The shin support of an exoskeleton hangs on a bracket, and this clamp fixes the bracket to the leg's aluminium tube, 26 mm outside and 20 mm inside. A steel strut slides in the tube to set the leg's length, with 0.04 mm of play; at most settings it reaches into the clamp, and it must still slide with the clamp shut. With the tube's axis as datum, the bracket's flat foot is 40 mm high and lies in a plane 12 mm to one side. Its two M6 screws stand 30 mm ahead of the axis and 22 mm apart along the tube, and reach 24 mm beyond the foot. The wearer's shin pushes forward with up to 1,350 N at 92 mm to the side of the tube, so the clamp must resist 124 N m of twist without marking or drilling the tube. We build 160 a year.

One pair of screws can do both jobs: hold the bracket and close the clamp. The clamp is a ring with two ears, split by a 2 mm slit. The screws pass freely through the ear under the bracket and thread into the far one, 24 mm across in all.

Grip comes from leverage. The screws sit 45 mm from the ring's closed back, which is 4 mm thick and bends as a hinge, and the tube's axis sits 15 mm from it. At 8 kN each they press the tube with about 48 kN; at a friction of 0.15 that resists 2 × 0.15 × 48 × 13 = 187 N m. The ring's own stiffness takes some of this, so the 124 N m is still to be tested.

In a plain 20 mm bore, the clamp jams the strut. 48 kN over 26 × 40 mm is 46 MPa, which even if spread all round narrows the tube's bore by about 0.06 mm, and the strut has only 0.04 mm of play. As the clamp squeezes from two sides, it also makes the tube oval, and for some way beyond its own ends. The tube's designer is therefore asked to open its bore to 20.5 mm from the upper end to 30 mm below the clamp, 148 mm deep; on a tube without this, the clamp can't be used. The 86 mm below that still guide the strut, which has only 78 mm in the tube when the leg is longest. In the wider bore the strut has 0.54 mm of play. The wall there is 2.75 mm instead of 3 mm, so the bore narrows by about 0.07 mm, which leaves 0.47 mm for the tube's ovality. The grip is then tested with the strut in the tube, where it must slide freely.

It is 40 mm high to back the whole bracket foot. The piece is milled from 7075-T6 bar, bored, and slit last, so that the bore is cut while the ring is still closed.

The model, in FreeCAD, has only the clamp; the wider bore belongs in the tube's own drawing:

```python
"""Shin clamp."""

import math
import FreeCAD as App
import Part
from FreeCAD import Vector

CLEAR = {2.5: 2.9, 3: 3.4, 4: 4.5, 5: 5.5, 6: 6.6, 8: 9}
LEAD_IN = 0.4
TUBE_D = 26
SLIT = 2
SHIN_CLAMP_H = 40
SHIN_EAR = 12
SHIN_SCREWS = [(-30, -11), (-30, 11)]


def outline(*corners):
    """A face from its corners (x, y, radius)."""
    points, edges, ends = [Vector(x, y, 0) for x, y, radius in corners], [], []
    for k, (x, y, radius) in enumerate(corners):
        p = points[k]
        a = (points[k - 1] - p).normalize()
        b = (points[(k + 1) % len(points)] - p).normalize()
        half = a.getAngle(b) / 2
        back = radius / math.tan(half)
        middle = p + (a + b).normalize() * (radius / math.sin(half) - radius)
        ends.append((p + a * back, middle, p + b * back))
    for (start, middle, end), following in zip(ends, ends[1:] + ends[:1]):
        edges.append(Part.Arc(start, middle, end).toShape())
        edges.append(Part.LineSegment(end, following[0]).toShape())
    return Part.Face(Part.Wire(edges))


def split_ring(face, height, way):
    ring = face.extrude(Vector(0, 0, height))
    ring.translate(Vector(0, 0, -height / 2))
    ring = ring.cut(Part.makeCylinder(TUBE_D / 2, height, Vector(0, 0, -height / 2)))
    lead_in = Part.makeCone(TUBE_D / 2, TUBE_D / 2 + LEAD_IN, LEAD_IN, Vector(0, 0, height / 2 - LEAD_IN))
    # The cone's seam lies in the slit
    lead_in.rotate(Vector(0, 0, 0), Vector(0, 0, 1), 0 if way > 0 else 180)
    ring = ring.cut(lead_in)
    slit = Part.makeBox(50, SLIT, 2 * height, Vector(min(0, way * 50), -SLIT / 2, -height))
    return ring.cut(slit)


def make_shin_clamp():
    """The shin bracket's two screws draw it shut."""
    piece = split_ring(
        outline(
            (17, -17, 16),
            (17, 17, 16),
            (-7, 17, 10),
            (-12, SHIN_EAR, 6.5),
            (-44, SHIN_EAR, 2),
            (-44, -SHIN_EAR, 2),
            (-12, -SHIN_EAR, 6.5),
            (-7, -17, 10),
        ),
        SHIN_CLAMP_H,
        -1,
    )
    for x, z in SHIN_SCREWS:
        piece = piece.cut(Part.makeCylinder(CLEAR[6] / 2, SHIN_EAR, Vector(x, -SHIN_EAR, z), Vector(0, 1, 0)))
        piece = piece.cut(Part.makeCylinder(6 / 2, SHIN_EAR, Vector(x, SHIN_EAR, z), Vector(0, -1, 0)))
    return piece


result = make_shin_clamp()
Part.show(result)
```
